We need the air motor's body for a diaphragm pump, 8,000 a year. Datum: middle of the shaft; x along it, y rearward, z up.

- x = ±42: covers of 50.8 mm radius, each with six 5 mm screws on 44.45 mm radius, one at the rear. They clamp a diaphragm with a 2 mm bead at 36 mm radius; inside 33 mm it moves freely.
- Shaft: 12 mm, with 12 × 2 O-rings; its middle 20 mm narrows to an 8 mm waist, which lets exhaust air past. Bearings with 15.4 mm spigots, 5 mm long, seat at x = ±29.5, each held by two 3 × 10 mm screws at y = −19, z = ±7.
- Pilot pins: 6.94 mm pistons parallel to the shaft at y = −14.
- Valve carriage: 20 mm U-cups, sliding along z at y = −27, ±3.5 mm.
- Valve plate: 23 × 33 mm, facing forward at y = −14.
- Valve cover: slides on from the front between the chambers, 50.6 mm wide. It closes the valve chest at y = −42.5 and, with an arm above and one below, both ends of the carriage bore, at z = ±35.3 on the bore's axis. The arms' faces are 3° wedges that squeeze the end rings as the cover slides on; these rings and the chest's gasket are 2.4 mm high and 1.7 mm wide. Four 5 mm screws hold it: two from the front at x = ±19.6, z = 0, and one each from above and below at x = 0, y = 1.4.
- Exhaust: R 1/4 silencer below; the rear opening is closed at y = 50.3.

Damp air pulses from 0 to 7 bar, five times a second.

Damp air and an intricate shape with many passages point to a moulding in 30% glass-filled polypropylene, with four slides.

Two drums form the air chambers. Each dish floor takes 0.7 × π × 33² = 2,390 N in pulses, so webs 4.4 mm thick at the root join the drums above and below the shaft. The rims are cored to an outer wall of about 3.3 mm, with a boss for each screw. Ribs in the dish back the diaphragm.

Draft is 0.6°. Over each 18 mm end of the carriage bore it would change the diameter by 0.4 mm, too much for a lip seal, so this bore is reamed to 20 mm; those for shaft and pins are reamed too. A 15° lead-in lets the U-cups enter without being cut.

The valve chest opens forward, with three ports in its floor: the outer two lead to the chambers, and the middle one to the exhaust past the shaft. The silencer's thread is tapped 13 mm deep.

The part in build123d (millimetres):

```python
"""Centre housing."""

from contextlib import contextmanager
from math import cos, radians, sin, tan
from build123d import *

DRAFT = 0.6
SLOPE = tan(radians(DRAFT))
PIPE_D = 13.157
PIPE_CORE = 11.7
PIPE_MOUTH = 14.2
PIPE_DEPTH = 13
SCREW_L = 22
SCREW_PILOT = 4
SCREW_BOSS = 10
DRUM_R, DRUM_IN, DRUM_OUT = 50.2, 25.6, 42
BOLT_R = 44.45
DISH_R, DISH_FLOOR, DISH_RIM = 33, 29.5, 38.3  # air chamber
BACK_Y, BACK_H = 50.3, 48  # flat back
WEB = 4.4  # ties between the drums
TOP_SCREW_Y, FRONT_SCREW_X = 1.4, 19.6
AUX_X, AUX_Y, AUX_TOP, AUX_D = 14.5, 25, 38, 17.4
EXHAUST_X = -8.7
EXHAUST_Z = -40
EXHAUST_D = 12
BORE_Y, BORE_D, BORE_END, BORE_MOUTH, WEDGE = -27, 20, 35.3, 21.2, 3
CHEST_W, CHEST_H, CHEST_RIM, CHEST_FLOOR = 24, 34, -42.5, -14
GASKET_W = 1.7
GASKET_SEAT = 1.8
PORT_PITCH = 7
PORT_W = 6
PORT_H = 3.5
FEED_X = 7.25
FEED_H = 9
FEED_DEPTH = 4
SEAL_GROOVE_W = 2
SEAL_GROOVE_H = 1.4
DUCT_Y, DUCT_Z, DUCT_D = -8.2, 9.3, 6
PIN_Y = -14
PIN_BORE = 7
PIN_REAMED = 14
PIN_FLOOR = 14.3
PILOT_X = 19.3
PILOT_D = 1.2
PIN_GLAND_D = 8.65
PIN_GLAND_L = 2
SHAFT_D = 12
SHAFT_BORE = 12.3
BEARING_D = 15.5
BEARING_L = 5
GLAND_L = 2.7
KEEPER_Y = -19
KEEPER_Z = 7
KEEPER_D = 3
KEEPER_L = 10
RIM_BEAD_R = 36
BEAD_SEAT_W = 3
BEAD_SEAT_H = 1.7
COVER_PAD = -50.2
SPIGOT_D = 33
X, Y, Z = Vector(1, 0, 0), Vector(0, 1, 0), Vector(0, 0, 1)
CUT = Mode.SUBTRACT
SIDES = (1, -1)
PILOT = Vector(PILOT_X, PIN_Y - BORE_Y)  # the pilot hole, seen from the carriage bore
BORE_FACE = Plane((0, BORE_Y, BORE_END), X, (0, -sin(radians(WEDGE)), cos(radians(WEDGE))))


def front(y):
    """A sketch plane of x and z that looks toward -y."""
    return Plane.XZ.offset(-y)


@contextmanager
def pad(plane, depth, mode=Mode.ADD):
    """A sketch on the plane that is then extruded by depth, with draft on its sides."""
    with BuildSketch(plane, mode=Mode.PRIVATE) as sketch:
        yield sketch
    root = Plane(plane.origin, z_dir=plane.z_dir * depth)
    prisms = [Solid.extrude(face, plane.z_dir * depth) for face in sketch.sketch.faces()]
    add([p.draft(p.faces() - p.faces().filter_by(root), root, DRAFT) for p in prisms], mode=mode)


def peg(at, way, d, length, mode=Mode.ADD):
    """A round boss or cored hole with draft."""
    add(Solid.make_cone(d / 2, d / 2 - length * SLOPE, length, Plane(at, z_dir=way)), mode=mode)


def rod(at, way, d, length, mode=Mode.ADD):
    """A straight pin or hole."""
    add(Solid.make_cylinder(d / 2, length, Plane(at, z_dir=way)), mode=mode)


def sink(at, way, d, mode=CUT):
    """A 45 degree lead-in at the mouth of a hole."""
    add(Solid.make_cone(d / 2, d / 2 - 2, 2, Plane(at, z_dir=way)), mode=mode)


def drilled(at, way, d, depth):
    """A blind hole that ends in a drill's point."""
    rod(at, way, d, depth, CUT)
    add(Solid.make_cone(d / 2, 0, 0.3 * d, Plane(Vector(at) + way * depth, z_dir=way)), mode=CUT)


def box(x0, x1, y0, y1, r=0, mode=Mode.ADD):
    """A sketch rectangle between limits, with corners of radius r."""
    with Locations(((x0 + x1) / 2, (y0 + y1) / 2)):
        size = abs(x1 - x0), abs(y1 - y0)
        RectangleRounded(*size, r, mode=mode) if r else Rectangle(*size, mode=mode)


def outline(*corners):
    """A sketch polygon from corners (u, v) or (u, v, radius)."""
    face = Face(Wire.make_polygon([c[:2] for c in corners]))
    for u, v, r in (c for c in corners if len(c) == 3):
        face = face.fillet_2d(r, [face.vertices().sort_by_distance((u, v))[0]])
    return face if face.normal_at().Z > 0 else -face


def turned(*corners, mode=Mode.ADD):
    """Revolves corners (radius, z) about Z."""
    revolve(Plane.XZ * outline(*corners), Axis.Z, mode=mode)


def mirrored(*corners):
    """The corners, followed by their images across the first axis."""
    return outline(*corners, *((u, -v, *r) for u, v, *r in reversed(corners) if v))


def twice(part, mode=Mode.ADD):
    """The part, and the same turned over about Y: right goes to left and top to bottom."""
    add([part, part.mirror(Plane.XY).mirror(Plane.YZ)], mode=mode)


def keyhole(grow):
    """The line of the end ring round the carriage bore and its pilot hole."""
    with BuildSketch(mode=Mode.PRIVATE) as shape:
        Circle(BORE_MOUTH / 2 + 0.3 + grow)
        SlotCenterPoint(PILOT / 2, PILOT, 3.4 + 2 * grow)
    return shape.sketch


def ladder(width):
    """The line of the plate seal: a loop round each of the three ports."""
    with BuildSketch(mode=Mode.PRIVATE) as shape:
        half, end = PORT_W / 2 + 1.8, 14
        RectangleRounded(2 * half + width, 2 * end + width, 1.5 + width)
        for z0, z1 in ((-end, -PORT_PITCH / 2), (-PORT_PITCH / 2, PORT_PITCH / 2), (PORT_PITCH / 2, end)):
            box(width / 2 - half, half - width / 2, z0 + width / 2, z1 - width / 2, 1.5, CUT)
    return shape.sketch


def make_drum():
    """One air chamber of the centre housing, along Z."""
    with BuildPart() as drum:
        with pad(Plane.XY.offset(DRUM_IN), DRUM_OUT - DRUM_IN):
            Circle(DRUM_R)
            box(0, BACK_Y, -BACK_H / 2, BACK_H / 2)
        turned((0, DISH_FLOOR), (DISH_R - 0.15, DISH_FLOOR), (DISH_R, DRUM_OUT, 1.2), (DISH_RIM, DRUM_OUT), (0, DRUM_OUT + 5), mode=CUT)
        with pad(Plane.XY.offset(DRUM_OUT), DISH_FLOOR - DRUM_OUT, CUT):  # cored rim
            Circle(DRUM_R - 3.3)
            box(40, BACK_Y - 3, 3 - BACK_H / 2, BACK_H / 2 - 3, 1.5)
            Circle(DISH_RIM, mode=CUT)
            with PolarLocations(BOLT_R, 6):
                Circle(SCREW_BOSS / 2, mode=CUT)
            with PolarLocations(BOLT_R - 2, 12):
                Rectangle(11, 2.4, mode=CUT)
        with pad(Plane.XY.offset(DISH_FLOOR), 10):  # ribs that back the diaphragm; those at the front leave room for the bearing
            for a in range(0, 360, 15):
                with Locations(Rot(0, 0, a + 7.5)):
                    box(25 if 135 <= a < 225 else 19.5, DISH_R + 1, -1, 1)
        turned((0, DISH_FLOOR + 0.5), (19, DISH_FLOOR + 0.5), (DISH_R - 0.5, 39), (DISH_R - 0.5, DRUM_OUT), (0, DRUM_OUT), mode=CUT)
        with pad(Plane.XY.offset(DRUM_OUT), -BEAD_SEAT_H, CUT):  # groove for the diaphragm's rim bead
            Circle(RIM_BEAD_R + BEAD_SEAT_W / 2)
            Circle(RIM_BEAD_R - BEAD_SEAT_W / 2, mode=CUT)
        with pad(Plane.XY.offset(DRUM_OUT), -14, CUT), PolarLocations(BOLT_R, 6):
            Circle(SCREW_PILOT / 2)
    return drum.part


def gap(z):
    """The room between the drums, from the parting to that height; it opens by the draft."""
    half = DRUM_IN + abs(z) * SLOPE
    return Solid.extrude(front(-80) * outline((-DRUM_IN, 0), (DRUM_IN, 0), (half, z), (-half, z)), Y * 160)


def chest_holes():
    with BuildPart() as holes:
        with pad(front(CHEST_RIM), CHEST_RIM - CHEST_FLOOR):
            RectangleRounded(CHEST_W, CHEST_H, 3)
        with BuildSketch(front(CHEST_RIM)):
            RectangleRounded(CHEST_W + 4.2, CHEST_H + 4.2, 5.1)
        extrude(amount=-GASKET_SEAT)
        with BuildSketch(front(CHEST_FLOOR)):
            add(ladder(SEAL_GROOVE_W))
        extrude(amount=-SEAL_GROOVE_H)
        with pad(front(CHEST_FLOOR), CHEST_FLOOR + 3):  # spent air passes round the shaft's waist
            RectangleRounded(PORT_W, PORT_H - 0.1, 1)
        with pad(front(CHEST_FLOOR), CHEST_FLOOR - DUCT_Y - 1.5):  # the lower port feeds the right chamber, the upper the left
            for s in SIDES:
                box(-PORT_W / 2, PORT_W / 2, s * (PORT_PITCH - PORT_H / 2 + 0.05), s * 12.2, 1)
        with pad(front(CHEST_FLOOR), -FEED_DEPTH):  # supply air for the pilot pins
            for s in SIDES:
                box(s * (FEED_X - 0.5), s * (CHEST_W / 2 - 0.6), -FEED_H / 2, FEED_H / 2, 1)
        for s in SIDES:
            peg((s * FRONT_SCREW_X, CHEST_RIM, 0), Y, SCREW_PILOT, 23)
    return holes.part


def exhaust_holes():
    with BuildPart() as holes:
        peg((0, BACK_Y, 0), -Y, EXHAUST_D, BACK_Y - 10)
        peg((0, 11, 0), -Y, 7, 8)
    return holes.part


def chamber_holes():
    with BuildPart() as holes:
        peg((DISH_FLOOR, 0, 0), -X, BEARING_D + 2 * BEARING_L * SLOPE, BEARING_L)
        rod((DISH_FLOOR - BEARING_L, 0, 0), -X, BEARING_D, GLAND_L)
        sink((DISH_FLOOR, 0, 0), -X, BEARING_D + 1, Mode.ADD)
        peg((DISH_FLOOR, 0, 0), -X, SHAFT_D, DISH_FLOOR)
        rod((DISH_FLOOR, PIN_Y, 0), -X, PIN_GLAND_D, PIN_GLAND_L)
        sink((DISH_FLOOR, PIN_Y, 0), -X, PIN_GLAND_D + 0.6, Mode.ADD)
        peg((DISH_FLOOR, PIN_Y, 0), -X, PIN_BORE - 0.3, DISH_FLOOR - PIN_FLOOR)
        rod((PIN_FLOOR, PIN_Y + 2, 0), -X, 2, 4)  # supply to the pin's nose
        peg((DISH_FLOOR, DUCT_Y, -DUCT_Z), -X, DUCT_D, DISH_FLOOR + 2)
        for s in SIDES:
            peg((DISH_FLOOR, KEEPER_Y, s * KEEPER_Z), -X, 0.8 * KEEPER_D, KEEPER_L - 1.4)
    return holes.part


def upright_holes():
    with BuildPart() as holes:
        peg((0, TOP_SCREW_Y, BORE_END + 2), -Z, SCREW_PILOT, 27)
        peg((0, BORE_Y, BORE_END), -Z, BORE_D - 0.4, BORE_END - CHEST_H / 2 + 1)
        with BuildSketch(BORE_FACE):
            add(keyhole(GASKET_W + 0.1))
        extrude(amount=-GASKET_SEAT)
        add(Solid.make_cone(BORE_MOUTH / 2, BORE_MOUTH / 2 - 1.3, 4.8, -BORE_FACE.offset(-GASKET_SEAT)))  # 15 degree lead-in for the U-cups
        with pad(Plane((0, BORE_Y, BORE_END)), -14):  # the right pin vents the top of the carriage
            SlotCenterPoint(PILOT * 0.82, PILOT, 3.4)
        with pad(Plane((0, BORE_Y, BORE_END)), PIN_BORE / 2 + 2 - BORE_END):
            SlotCenterPoint(PILOT * 0.9, PILOT, 3.4)
        rod((PILOT_X, PIN_Y, 0), Z, PILOT_D, PIN_BORE)
    return holes.part


machined = True

with BuildPart() as half:  # the right drum and the upper half of the middle
    add(Plane.YZ * make_drum())
    add([gap(60), gap(-60)], mode=CUT)
    wide = DRUM_IN + 1.5
    peg((0, BORE_Y, 0), Z, BORE_MOUTH + 8.2, BORE_END + 3)  # carriage tube
    with pad(Plane((0, BORE_Y, 0)), BORE_END + 3):  # pilot duct
        SlotCenterPoint(PILOT / 2, PILOT, 9.8)
    peg((0, TOP_SCREW_Y, 0), Z, SCREW_BOSS + 0.8, BORE_END + 3)
    with pad(Plane.XY, BORE_END + 3):  # webs tie the drums, and keep the valve cover's arm from rocking
        for x, y in ((PILOT_X, PIN_Y), (-wide, TOP_SCREW_Y)):
            box(x, wide, y - WEB / 2, y + WEB / 2)
        with Locations((0, KEEPER_Y)):  # this one tapers toward the chest's thick corner
            add(mirrored((-wide, WEB / 2), (-BORE_D / 2, WEB / 4)))
    with pad(Plane.XY, AUX_TOP - 1):  # another ties them at the ports
        box(-wide, wide, AUX_Y - WEB / 2, AUX_Y + WEB / 2)
    with pad(Plane.XY, BORE_END - 4):
        box(-1.7, 1.7, BORE_Y, TOP_SCREW_Y)
    with Locations(BORE_FACE):
        Box(2 * DRUM_IN + 0.6, 80, 5, align=(Align.CENTER, Align.CENTER, Align.MIN), mode=CUT)
    with pad(Plane.XY, CHEST_H / 2 + 3.8):  # valve chest
        box(-CHEST_W / 2 - 4, CHEST_W / 2 + 4, CHEST_RIM - 1, CHEST_FLOOR + 3.6)
    with pad(Plane.XY, FEED_H / 2 + 3.2):  # wall behind the pilot pins' supply pockets
        box(-CHEST_W / 2 - 3, CHEST_W / 2 + 3, CHEST_FLOOR + 1, CHEST_FLOOR + FEED_DEPTH + 4)
    with pad(Plane.XY, KEEPER_Z + 3.2):  # bosses for the bearings' screws
        for s, rear in ((1, PIN_Y - 0.5), (-1, KEEPER_Y + 3.2)):
            box(s * (DISH_FLOOR - KEEPER_L - 1.2), s * (wide - 0.5), KEEPER_Y - 3.2, rear)
    with pad(Plane.XY, 4.6):  # front screw bosses, and a tie at the back
        box(-FRONT_SCREW_X - 4.6, FRONT_SCREW_X + 4.6, CHEST_RIM - 1, COVER_PAD + SCREW_L)
        box(-DRUM_IN - 0.5, DRUM_IN + 0.5, BACK_Y - 3.6, BACK_Y + 1)
    with pad(Plane.XY, 3.7):  # the bosses are thinner behind their screws
        box(-FRONT_SCREW_X - 4.2, FRONT_SCREW_X + 4.2, COVER_PAD + SCREW_L - 1, PIN_Y + 1.5)
    with pad(Plane.XY, DUCT_Z + 5.8):  # duct to the left chamber
        box(-wide, 6.5, DUCT_Y - 5.8, DUCT_Y + 5.8)
    with pad(Plane.XY, SPIGOT_D / 2):  # flange that meets the manifold's spigot
        box(-SPIGOT_D / 2, SPIGOT_D / 2, BACK_Y - 3.6, BACK_Y + 1)
    rod((0, 0, 0), X, SHAFT_D + 8.6, wide)
    rod((0, PIN_Y, 0), X, PIN_BORE + 6, wide)
with BuildPart() as housing:
    twice(half.part)
    rod((0, 0, 0), Y, EXHAUST_D + 6.4, BACK_Y - 1)
    with pad(Plane.XY, AUX_TOP - 1):
        box(-AUX_X, AUX_X, AUX_Y - 2.8, AUX_Y + 2.8)  # marking pad between the ports
    peg((EXHAUST_X, AUX_Y, 0), -Z, 20.5, -EXHAUST_Z)
    for s in SIDES:
        peg((s * AUX_X, AUX_Y, 0), Z, AUX_D + 2 * AUX_TOP * SLOPE, AUX_TOP)
        peg((s * AUX_X, AUX_Y, AUX_TOP), -Z, PIPE_CORE, AUX_TOP - 3.6, CUT)
        sink((s * AUX_X, AUX_Y, AUX_TOP), -Z, PIPE_MOUTH)
    for y, depth in ((CHEST_RIM, 2), (BACK_Y, -2)):  # flat sealing faces
        with BuildSketch(front(y)):
            Rectangle(2 * (DRUM_IN if depth > 0 else wide), 44)
        extrude(amount=depth, mode=CUT)
    add([chest_holes(), exhaust_holes()], mode=CUT)
    twice(chamber_holes(), CUT)
    twice(upright_holes(), CUT)
    peg((EXHAUST_X, AUX_Y, EXHAUST_Z), Z, PIPE_CORE, -EXHAUST_Z, CUT)
    if machined:
        rod((0, BORE_Y, -BORE_END - 1), Z, BORE_D, 2 * BORE_END + 2, CUT)
        rod((EXHAUST_X, AUX_Y, EXHAUST_Z), Z, PIPE_D, PIPE_DEPTH, CUT)
        rod((DISH_FLOOR, 0, 0), -X, SHAFT_BORE, 2 * DISH_FLOOR, CUT)
        for s in SIDES:
            drilled((s * DISH_FLOOR, PIN_Y, 0), -s * X, PIN_BORE, PIN_REAMED)

result = housing.part
```
